The front axle of a model car sits lower than its deck alone would place it, so a small carrier on each side must hold the axle's sleeve at the right height. The carrier fits a pocket in the deck's cedar underside, 14.2 mm across the car by 12.2 mm, 1.5 mm deep, with 2.1 mm corner radii. Taking the middle of the pocket's floor as datum, the sleeve's axis runs across the car 5.6 mm below it; the sleeve is 6.4 mm in diameter and 22.2 mm long, and its inner end lies 3.65 mm towards the car's middle. Its outer end, beside the wheel, presses upward with up to 21 N when a hand leans on that corner of the car, and hot glue is run over the sleeve later. Two carriers a year are needed.

The sleeve's top lies 2.4 mm below the pocket floor. I make the shim 3 mm thick, so that the sleeve beds 0.6 mm deep in a round seat and can't roll sideways while the glue sets.

It is routed in cedar, like the deck, then cut out at 14 x 12 mm with 2 mm corners, which leaves 0.1 mm a side in the pocket. The seat runs out through the outer end, since the sleeve is longer than the shim. Its inner end opens into a cross slot 3 mm wide and 0.8 deep. The slot's rounded ends lie beyond the seat's width, so the sleeve butts on a straight wall. The 21 N comes in at the sleeve's outer end, 11.55 mm beyond the shim's, so the sleeve levers on the shim's outer edge. The glue must hold the sleeve's inner end, 10.65 mm the other way, up with at least 21 x 11.55 / 10.65 = 23 N, and the 28.5 mm² of seat left beside the slot carries 44 N or more. That is about 1.5 MPa on average and at least twice that at the outer edge, while cedar dents across the grain at about 3 MPa. So cedar is too soft here: before the shim is made, its wood must change to hard maple, at the same sizes, which takes about 10 MPa.

The part in build123d (millimetres):

```python
"""Front shim, as it sits in the car: z = 0 is its lower face, with the seat, and the pocket's floor lies on z = 3; +x points away from the car's middle."""

import math
from build123d import *

SEAT_DEPTH = 0.6  # of the round seat that places the sleeve, and so the axle
SEAT_STOP_W, SEAT_STOP_DEPTH = 3, 0.8  # a cross slot ends each seat in a square wall
SHIM_L, SHIM_W, SHIM_T, SHIM_R, SHIM_X = 14, 12, 3, 2, 41  # carries each front seat lower, to level the deck on the smaller wheels
AXLE_L = 139.7
SLEEVE_D = 6.4
SLEEVE_L = 22.2
END_FLOAT = 0.8  # each wheel is pressed up to a feeler this thick on its fixed sleeve, which leaves the deck room to swell
REAR_WHEEL_X = 52.5  # inner face
FRONT_HUB_L = 9.5
FRONT_WHEEL_X = AXLE_L / 2 - FRONT_HUB_L
REAR_SLEEVE_X, FRONT_SLEEVE_X = (x - END_FLOAT - SLEEVE_L for x in (REAR_WHEEL_X, FRONT_WHEEL_X))  # inner ends


def seat_width(d):
    return 2 * math.sqrt(SEAT_DEPTH * (d - SEAT_DEPTH))


def seat(d, length):
    """The tool for a round seat in a face whose wood lies above z = 0; it runs along +x from its stop at x = 0."""
    with BuildPart(mode=Mode.PRIVATE) as tool:
        with BuildSketch(Plane.YZ):
            with Locations((0, SEAT_DEPTH - d / 2)):
                Circle(d / 2)
        extrude(amount=length)
        with BuildSketch():
            with Locations((SEAT_STOP_W / 2, 0)):
                SlotCenterToCenter(seat_width(d), SEAT_STOP_W, rotation=90)
        extrude(amount=SEAT_STOP_DEPTH)
    return tool.part


with BuildPart() as shim:
    with BuildSketch():
        RectangleRounded(SHIM_L, SHIM_W, SHIM_R)
    extrude(amount=SHIM_T)
    groove = seat(SLEEVE_D, SLEEVE_L)
    with Locations((FRONT_SLEEVE_X - SHIM_X, 0)):
        add(groove, mode=Mode.SUBTRACT)

result = shim.part
```
